Base of a 742 mm ball-screw axis moving 32 kg; 60 a year, dusty hall. Datum: driven end x 0, middle y 0, underside z 0, in mm.

- Size 15 rails: y ±38, underside z 10, x 73 to 737; M4 every 60 from x 105. They need a straight edge to press against.
- Nut flange sweeps down to z 8 within y ±20; carriage wings pass at z 50.
- Bearing block between the rails' outer edges: M5 from above, x 58, y ±32.
- End plates, both ends: M4 at y ±62.5, z 6 and 42; 4 mm dowels at z 16.
- Carrier beneath: M6 at x 135, 375, 615, y ±38; dowels at x 135, 615, y 62.5.
- Sensors, +y side: M3 pairs ±9.5 about x 114, 413, 626, z 27.
- Grease needle: x 500, z 30, both sides; x 460, z 41, +y side.

A long piece of constant section with threads in both ends suits an extrusion, so I use 6063-T6. As extruded it isn't straight enough for rails. The die leaves stock on the seats, and seats, shoulders and both ends are milled in one set-up, which keeps the rails parallel and the ends square to them.

The section is a trough 135 mm wide. Its walls are 10 mm thick, which centres the end screws and dowels in them, and 48 mm high, 2 mm under the carriage's wings. The rail seats lie at z 10 with a 2 mm shoulder outside. Between them the floor drops to 6 mm and leaves the nut's flange 2 mm.

The M6 threads fall midway between rail screws, so the two never meet in the 10 mm floor. Needle holes of 6.5 mm let the axis be greased without stripping it.

The part in build123d (millimetres):

```python
"""Y base."""

import math
from types import SimpleNamespace as Sizes
from build123d import *

RIGHT = (1, 0, 0)
LEFT = (-1, 0, 0)
FRONT = (0, -1, 0)
UP = (0, 0, 1)
CUT = Mode.SUBTRACT
DOWEL, DOWEL_DEPTH, DOWEL_DRILL = (4, 20), 14, 3.8  # ISO 2338 m6 in H7 holes, reamed through both pieces once they are aligned
LINE = 0.6  # depth of the V lines along the extrusions
DECK = 500
REAR_Y = 1030
POST_FOOT = (120, 110, 12)
REAR_POST = 570
REAR_BEAM = (1126, 1930, 170, 15)
POST_Z = DECK + POST_FOOT[2]
BASE_WALL = 10
BASE_FLOOR = 10
RAIL = (15, 12.5)
RAIL_PITCH = 60
PULLEY_TEETH = 24
KEYED_TEETH = 48
SENSOR_EARS = 9.5
FLAG = 30
HOME = 12
OVERRUN = 1
LONG_FLAG = 110  # it keeps the limit sensors of X and Y covered all the way to the buffers
GREASE_HOLE, BLOCK_NIPPLE, NUT_NIPPLE = 6.5, (24, 20), (-7, 9)  # a needle reaches each flush nipple through the wall of the base
SMALL = dict(wide=135, wall=48, high=72, rail=38, axis=32, boss=20, carriage=138, blocks=40, wing_screw=5, wing_holes=(-61, -34, 34, 61), screw=16, lead=10,
             nut=(28, 45), flange=(48, 40), circle=38, nut_screw=5, journal=12, seat=10, bearing=(12, 28, 8), size="Small")  # DIN 69051 nut, 7001 bearings
LARGE = dict(wide=170, wall=60, high=90, rail=52, axis=38, boss=26, carriage=138, blocks=40, wing_screw=6, wing_holes=(-38, 38), screw=20, lead=40,
             nut=(36, 54), flange=(58, 44), circle=47, nut_screw=6, journal=15, seat=12, bearing=(15, 32, 9), size="Large")  # four starts, DIN 69051 nut, 7002 bearings
X_MOTOR = Sizes(flange=80, length=112, pilot=70, circle=90, screw=6, shaft=14, reach=35)
Y_MOTOR = Sizes(flange=40, length=100, pilot=30, circle=46, screw=4, shaft=8, reach=25)
Z_MOTOR = Sizes(flange=60, length=150, pilot=50, circle=70, screw=5, shaft=14, reach=30)
X_AXIS = Sizes(**LARGE, name="X", length=1080, at=885, travel=(-780, 90), motor=X_MOTOR, gearing=KEYED_TEETH // PULLEY_TEETH, fold=98.1, inset=0, mounts=(240, 420, 660, 840), grease=600, flag=LONG_FLAG)
Y_AXIS = Sizes(**SMALL, name="Y", length=742, at=425, travel=(-255, 145), motor=Y_MOTOR, gearing=1, fold=0, inset=68, mounts=(135, 375, 615), grease=500, flag=LONG_FLAG)
Z_AXIS = Sizes(**SMALL, name="Z", length=762, at=98, travel=(-17, 583), motor=Z_MOTOR, gearing=1, fold=70, inset=0, mounts=(291, 471, 711), grease=655, flag=FLAG)
X_ORIGIN = (903, REAR_Y, POST_Z + REAR_POST + REAR_BEAM[3])
X_TRAY_SCREWS = (1000, 1290, 1580, 1860)
X_TRAY_Z = 16


def rounds(points, way, d, length, mode=Mode.ADD):
    with Locations(*[Plane(p, z_dir=way) for p in points]):
        Cylinder(d / 2, length, align=(Align.CENTER, Align.CENTER, Align.MIN), mode=mode)


def drill(points, way, d, depth):
    rounds(points, way, d, depth, CUT)


def tap(points, way, m, depth=None):
    drill(points, way, m, depth or 3 * m)


def ream(points, way, through=None):
    """A dowel hole; a blind one ends in the point of its drill."""
    drill(points, way, DOWEL[0], through or DOWEL_DEPTH)
    if not through:
        with Locations(*[Plane(p, z_dir=way).offset(DOWEL_DEPTH) for p in points]):
            Cone(DOWEL_DRILL / 2, 0, 0.3 * DOWEL_DRILL, align=(Align.CENTER, Align.CENTER, Align.MIN), mode=CUT)


def figure(plane, outline):
    """A sketch through (u, v) corners; a third number rounds that corner."""
    with BuildSketch(plane) as sketch:
        Polygon(*[p[:2] for p in outline], align=None)
        for radius in {p[2] for p in outline if len(p) > 2}:
            spots = [p[:2] for p in outline if p[2:] == (radius,)]
            fillet([v for v in sketch.vertices() if any(math.dist((v.X, v.Y), p) < 1e-4 for p in spots)], radius)
    return sketch.sketch


def prism(plane, outline, length, mode=Mode.ADD):
    extrude(figure(plane, outline), length, dir=plane.z_dir, mode=mode)


def mirrored(half):
    return [*half, *[(-p[0], *p[1:]) for p in reversed(half)]]


def along_x(x):
    """Sketch plane of (y, z) corners."""
    return Plane.YZ.offset(x)


def rail_holes(x0, x1):
    count = int((x1 - x0 - 20) // RAIL_PITCH)
    return [(x0 + x1) / 2 + (k - count / 2) * RAIL_PITCH for k in range(count + 1)]


def end_screws(m):
    return [(s * (m.wide / 2 - 5), z) for s in (-1, 1) for z in (6, m.wall - 6)]


def end_dowels(m, x=0):
    return [(x, s * (m.wide / 2 - 5), 16) for s in (-1, 1)]


def back_dowels(m):
    return [(x, m.wide / 2 - 5, 0) for x in (m.mounts[0], m.mounts[-1])]


def rail_seat(m):
    """From the edge of the screw's trough to the shoulder that the rail is pressed against."""
    return m.boss + 4, m.rail + RAIL[0] / 2


def hidden_side(m):
    return -1 if m is Z_AXIS else 1


def rail_span(m):
    return m.inset + 5, m.length - 5


def groove(m):
    return m.wall - 21


def sensors(m):
    """(x, side) of the two limit sensors and the home sensor."""
    side, past = hidden_side(m), m.flag / 2 + OVERRUN
    return [(m.at + m.travel[0] - past, side), (m.at + m.travel[1] + past, side), (m.at - HOME, 1)]


def bearing_plate(m):
    return 2 * m.bearing[2] + 4


m = Y_AXIS

w, g, inner, (trough, shoulder) = m.wide / 2, groove(m), m.wide / 2 - BASE_WALL, rail_seat(m)
low, high = [[(w - LINE * (u == 0), z + u) for u in (-LINE, 0, LINE)] for z in (g - 16, m.wall - 2.5)]
with BuildPart() as part:
    prism(along_x(0), mirrored([(w - 0.5, 0), (w, 0.5), *low, (w, g - 1.8), (w - 2, g - 1.8), (w - 2, g + 1.8), (w, g + 1.8), *high, (w, m.wall - 0.5), (w - 0.5, m.wall), (inner, m.wall),
                                (inner, BASE_FLOOR + 2), (shoulder, BASE_FLOOR + 2), (shoulder, BASE_FLOOR), (trough, BASE_FLOOR), (trough, 6)]), m.length)
    tap([(x, s * m.rail, 0) for x in rail_holes(*rail_span(m)) for s in (-1, 1)], UP, 4, BASE_FLOOR)
    tap([(x, s * m.rail, 0) for x in m.mounts for s in (-1, 1)], UP, 6, BASE_FLOOR)
    for x, way in ((0, RIGHT), (m.length, LEFT)):
        tap([(x, y, z) for y, z in end_screws(m)], way, 4, 14)
        ream(end_dowels(m, x), way)
    ream(back_dowels(m), UP)
    for side in (-1, 1):
        drill([(m.grease, side * w, BASE_FLOOR + BLOCK_NIPPLE[1])], (0, -side, 0), GREASE_HOLE, BASE_WALL)
    drill([(m.grease - m.blocks, hidden_side(m) * w, m.axis + NUT_NIPPLE[1])], (0, -hidden_side(m), 0), GREASE_HOLE, BASE_WALL)
    for x, side in sensors(m):
        tap([(x + s * SENSOR_EARS, side * w, g) for s in (-1, 1)], (0, -side, 0), 3, BASE_WALL)
    if m.inset:
        tap([(m.inset - bearing_plate(m) / 2, s * (m.rail - 6), 0) for s in (-1, 1)], UP, 5, BASE_FLOOR)
    if m is X_AXIS:
        tap([(x - X_ORIGIN[0], w, X_TRAY_Z) for x in X_TRAY_SCREWS], FRONT, 4, BASE_WALL)

result = part.part
```
